Ten cables leave the electrics cabinet of a router as one loom, 39 mm thick, and run under the bed to the middle legs. They need a carrier that keeps them straight and off the floor.

Measure from the middle cross tie's centre, forwards. The carrier rests on two steel ties, each 100 mm wide, centred at 0 and 1205. The cabinet's back wall is at 1255, and the loom comes through it with its axis 26 mm above the ties. At 125 it turns down through the carrier's floor on its way to a cable chain, and there it needs an edging strip made for a 76 x 50 mm hole. Two bought clamps hold the loom, at 195 and 1140, each with M5 screws 68 mm apart across the loom.

The load is only the cables. Wood dust settles there, and the cables must go in from above. 300 a year.

I fold a channel from 1.9 mm S235 sheet, open at the top so that the loom is laid in along its length. Only at the window in the floor are the cables' ends threaded through. It is 1270 long and reaches over both ties, where it can be welded down. Its front end stays 15 clear of the cabinet.

The channel is 100 wide, which takes the clamps' 68 mm screw spacing with 16 to each outer side. The sides are 30 high. They stand past the loom's axis, and they also stiffen the sheet over the 1105 between the ties.

The floor has a 76 x 50 window with rounded corners, to suit the edging strip. It begins 40 ahead of the middle tie, so the cables can drop freely. Four 6.4 holes take clinch nuts for the clamps, since 1.9 mm of sheet is too thin for an M5 thread. All four lie clear of the ties, where a nut has room underneath.

The model, in CadQuery:

```python
"""Cable duct, where it lies in the router: x = 0 is the middle tie's centre and forwards is -x;
y counts from the bed's middle, with the loom at 440; z counts from the floor, with the ties' tops at 260."""

import cadquery as cq

SHEET = 1.9
BEND_RADIUS = 2.5
CLINCH_HOLE = 6.4
SIDES = (1, -1)  # left, right
TIE = 100
TIE_Z = 210
LOOM_AT, LOOM_HOLE = (-440, -114), (76, 50)
DUCT_X = (-1240, 30)
DUCT_W = 100
DUCT_LIP = 30
DUCT_Z = TIE_Z + TIE / 2
LOOM_CLAMP_X = (-1140, -195)
LOOM_CLAMP_SCREW = 34
LOOM_RISE_X = -125


def trough(width, bottom, radius):
    """A solid bar along the duct, up to the lips' tops, with its lower edges rounded."""
    return (
        cq.Workplane("XY", origin=(DUCT_X[0], -LOOM_AT[0], bottom))
        .box(DUCT_X[1] - DUCT_X[0], width, DUCT_Z + DUCT_LIP - bottom, centered=(False, True, False))
        .edges("|X and <Z")
        .fillet(radius)
    )


DUCT_OPENING = (LOOM_RISE_X - 3, -LOOM_AT[0])
LOOM_CLAMP_SCREWS = [(x, -LOOM_AT[0] + k * LOOM_CLAMP_SCREW) for x in LOOM_CLAMP_X for k in SIDES]

floor = cq.Workplane("XY", origin=(0, 0, DUCT_Z + SHEET))
opening = cq.Sketch().rect(*LOOM_HOLE).vertices().fillet(15)

duct = (
    trough(DUCT_W, DUCT_Z, BEND_RADIUS + SHEET)
    .cut(trough(DUCT_W - 2 * SHEET, DUCT_Z + SHEET, BEND_RADIUS))
    .cut(floor.center(*DUCT_OPENING).placeSketch(opening).extrude(-SHEET))
    .cut(floor.pushPoints(LOOM_CLAMP_SCREWS).circle(CLINCH_HOLE / 2).extrude(-SHEET))
)

result = duct
```
